Please design the lid of a mixer's handle, under the user's palm and thumb. Datum: x from the front spindle plane rearward, z from the handle's rim.

- Rim: half width 18.2 at x = 0, 12.5 at x = 134, both ends round.
- Grip below: screw bosses at x = 72 and 128, tops at z = -2. Pockets 9.3 x 2.3 and 3.1 deep along both edges at x = 21, 38, 55, 72, 89, centred 2.45 in from the edge; through them the lid must stiffen the open grip against twist.
- Housing deck: top z = -4.5, screws from below at (-5.5, ±9).
- Speed lever: pivot (0, -3), drum 31 x 8, tab radius 23.5, swinging in 10 degree steps from 8 degrees behind upright to 52 ahead.
- Boost button: diameter 10 at x = 38, flange 12.4, stopped at z = 5.1.
- Microswitch: top z = 2.5, x = 31 to 50, to be held down.

Load 100 N down at x = 90. Mains inside. 300,000 a year.

A shallow arch 6.5 mm high, resting on the rim along both edges, carries the palm's 100 N without long free spans. It is flame-retardant ABS, injection moulded, 2.2 mm thick.

Ten keys, 9 x 2 mm and 3 mm deep, drop into the grip's pockets with 0.15 mm of play a side. They stop the seams from sliding, so grip and lid twist together as a tube. Screws alone would hold only the middle.

The two rear screws go in from above through 6.4 mm wells, with a 2 mm floor under each head. The wells stay open and can catch flour, which I accept. The two front screws come from below and do not show.

The lever's slot is 8.6 mm wide. Behind, it follows the drum at 15.8 mm radius, so it leaves no pit; in front it is open for the tab. Seven ticks beside it mark the settings. A raised ring surrounds the button, and a small rib presses the switch into its seat.

The model, in FreeCAD:

```python
"""Handle cover. x is the brief's; z starts 124.5 below the handle's rim, so the rim lies at z = RIM."""

import math
import FreeCAD as App
import Part
from FreeCAD import Vector

WALL, DRAFT = 2.5, 1
SEAM = 48
LENGTH = 152
FRONT_R, REAR_W = 41.5, 35.5  # half widths of the mixer's housing at its own seam, z = SEAM
POST_TOP, TAIL_TOP, SHOULDER = (14, 134), (17, 82), 33.5
TOP_DECK, TOP_SCREWS = 117.5, [(-5.5, -9), (-5.5, 9)]
BOSS = 6
PILOT = 2.3
CLEAR = 3.2
RIM, TIP_X, TIP_R, COVER_H = 124.5, 134, 12.5, 6.5  # the cover lies on the rim
COVER_SCREWS = [(72, 0), (128, 0)]
KEY = (9, 2)
KEY_INSET = 2.45
KEYS_X = range(21, 90, 17)
KEY_DEEP = 3
BUTTON_X = 38
BUTTON_D = 10
BEZEL_H = 1.2
SWITCH_TOP = 127
TURBO_STROKE = 1.4
PIVOT_Z = 121.5
LEVER_R = 15.5
LEVER_W = 8
TAB_LEAN = 8
STEP = 10
SPEEDS = 6

Z_AXIS = Vector(0, 0, 1)


def sin(degrees):
    return math.sin(math.radians(degrees))


def mix(a, b, t):
    return [p + (q - p) * t for p, q in zip(a, b)]


def level(shape, places, z):
    """Copies of a shape at these (x, y) places, at height z."""
    return [shape.translated(Vector(x, y, z)) for x, y in places]


def peg(d, h, draft=DRAFT):
    """A drafted pin, d across on z = 0; it hangs down if h is negative."""
    r = d / 2 - abs(h) * math.tan(math.radians(draft))
    return Part.makeCone(d / 2, r, abs(h), Vector(0, 0, 0), Vector(0, 0, h))


def rib(x, y, h, draft=DRAFT):
    """A drafted block, x by y on z = 0; it hangs down if h is negative."""
    d = abs(h) * math.tan(math.radians(draft))
    block = Part.makeWedge(-x / 2, 0, -y / 2, d - y / 2, d - x / 2, x / 2, abs(h), y / 2, y / 2 - d, x / 2 - d)
    return block.rotated(Vector(0, 0, 0), Vector(1, 0, 0), math.copysign(90, h))


def aft(x):
    """0 at the spindles, 1 at the rear end of the mixer's housing."""
    return (x / LENGTH) ** 1.3


def seam_width(x):
    return FRONT_R + (REAR_W - FRONT_R) * aft(x)


def flank_width(x, z):
    y, top = mix(POST_TOP, TAIL_TOP, aft(x))
    t = (z - SEAM) / (top - SEAM)
    return (1 - t) ** 2 * seam_width(x) + 2 * t * (1 - t) * SHOULDER + t * t * y


def handle_width(x):
    front = flank_width(0, RIM)
    return front + (TIP_R - front) * (x / TIP_X) ** 2


def bezier(x, poles, side):
    """The curve of these (y, z) poles across x, on the +y or -y side."""
    curve = Part.BezierCurve()
    curve.setPoles([Vector(x, side * y, z) for y, z in poles])
    return curve.toShape()


def section(x, poles):
    """A wire across x, of the curve of these (y, z) poles and its mirror image."""
    y, z = poles[-1]
    base = Part.LineSegment(Vector(x, y, z), Vector(x, -y, z)).toShape()
    return Part.Wire([bezier(x, poles, 1), bezier(x, poles, -1), base])


def end_cap(x, poles, side):
    """Half a turn of the section at x, starting from its +y or -y side."""
    y, z = poles[-1]
    lines = Part.makePolygon([Vector(x, side * y, z), Vector(x, 0, z), Vector(x, 0, poles[0][1])])
    face = Part.Face(Part.Wire([bezier(x, poles, side)] + lines.Edges))
    return face.revolve(Vector(x, 0, 0), Z_AXIS, 180)


def flat_bottomed(loft):
    """The same solid, with a true plane for its lowest face."""
    lowest = min(loft.Faces, key=lambda face: face.CenterOfMass.z)
    bottom = Part.Face(lowest.OuterWire)
    if bottom.normalAt(0, 0).z > 0:
        bottom.reverse()
    return Part.Solid(Part.Shell([face for face in loft.Faces if not face.isSame(lowest)] + [bottom]))


def cover_body(wall=0):
    """A loft whose ends are closed by half a turn of the end section."""
    xs = (0, 30, 65, 100, TIP_X)
    curves = []
    for x in xs:
        w, h = handle_width(x) - 1.3 * wall, COVER_H - wall
        curves.append([(0, RIM + h), (0.5 * w, RIM + h), (0.85 * w, RIM + 0.6 * h), (w + 0.1 * wall, RIM - 0.2 * wall)])
    loft = Part.makeLoft([section(x, poles) for x, poles in zip(xs, curves)], True, False, False, 8)
    body = flat_bottomed(loft).fuse(end_cap(xs[0], curves[0], 1)).fuse(end_cap(xs[-1], curves[-1], -1))
    return body.removeSplitter()


def rim_keys():
    """Keys under the cover's edges that close the handle into a tube against twist."""
    key = rib(KEY[0], KEY[1], -1 - KEY_DEEP, 2)
    keys = []
    for x in KEYS_X:
        turn = math.degrees(math.atan(handle_width(x + 0.5) - handle_width(x - 0.5)))
        for s in (-1, 1):
            place = Vector(x, s * (handle_width(x) - KEY_INSET), RIM + 1)
            keys.append(key.rotated(Vector(0, 0, 0), Z_AXIS, s * turn).translated(place))
    return keys


def lever_slot():
    """Behind, it follows the drum, so that no well is left; in front, the tab swings down into it."""
    r, half = LEVER_R + 0.3, LEVER_W / 2 + 0.3
    front = Part.makeBox(r + 13, 2 * half, 17, Vector(-r, -half, PIVOT_Z))
    drum = Part.makeCylinder(r, 2 * half, Vector(0, -half, PIVOT_Z), Vector(0, 1, 0))
    return drum.fuse(front).removeSplitter()


top = RIM + COVER_H
posts = (
    level(peg(BOSS + 0.2, TOP_DECK + WALL - top), TOP_SCREWS, top)
    + level(rib(12, 1.6, TOP_DECK + WALL - top), TOP_SCREWS, top)
    + level(peg(10, -COVER_H - 2), COVER_SCREWS, top)
    + level(rib(1.6, 6, SWITCH_TOP - top), [(BUTTON_X + 10, 0)], top)  # holds the turbo switch down
)
below = Part.makeBox(300, 200, RIM - 100, Vector(-100, -100, 100))
inside = posts[0].multiFuse(posts[1:]).removeSplitter().common(cover_body(1).fuse(below))

button = [(BUTTON_X, 0)]
button_z = SWITCH_TOP + TURBO_STROKE + 1.2
cover = cover_body().cut(cover_body(2.2)).fuse(inside)
cover = cover.multiFuse(rim_keys() + level(peg(BUTTON_D + 7, BEZEL_H + 1, 35), button, top - 1))
for tool in (
    level(peg(BUTTON_D + 3, -3, -DRAFT), button, button_z)
    + level(peg(BUTTON_D + 0.45, 5, -DRAFT), button, button_z)
    + [lever_slot()]
    + level(peg(6.4, -COVER_H - 1), COVER_SCREWS, top + 1)
    + level(Part.makeCylinder(CLEAR / 2, 20), COVER_SCREWS, top + 1 - 10)
    + level(Part.makeCylinder(PILOT / 2, 10), TOP_SCREWS, TOP_DECK)
):
    cover = cover.cut(tool)

# ticks for off and the six speeds
places = [(LEVER_R * sin(TAB_LEAN - k * STEP), LEVER_W / 2 + 2.7) for k in range(SPEEDS + 1)]
tick = Part.makeBox(0.6, 3, COVER_H, Vector(-0.3, -1.5, 0))
ticks = Part.makeCompound(level(tick, places, RIM)).cut(cover_body(0.3))

result = cover.cut(ticks)
Part.show(result)
```
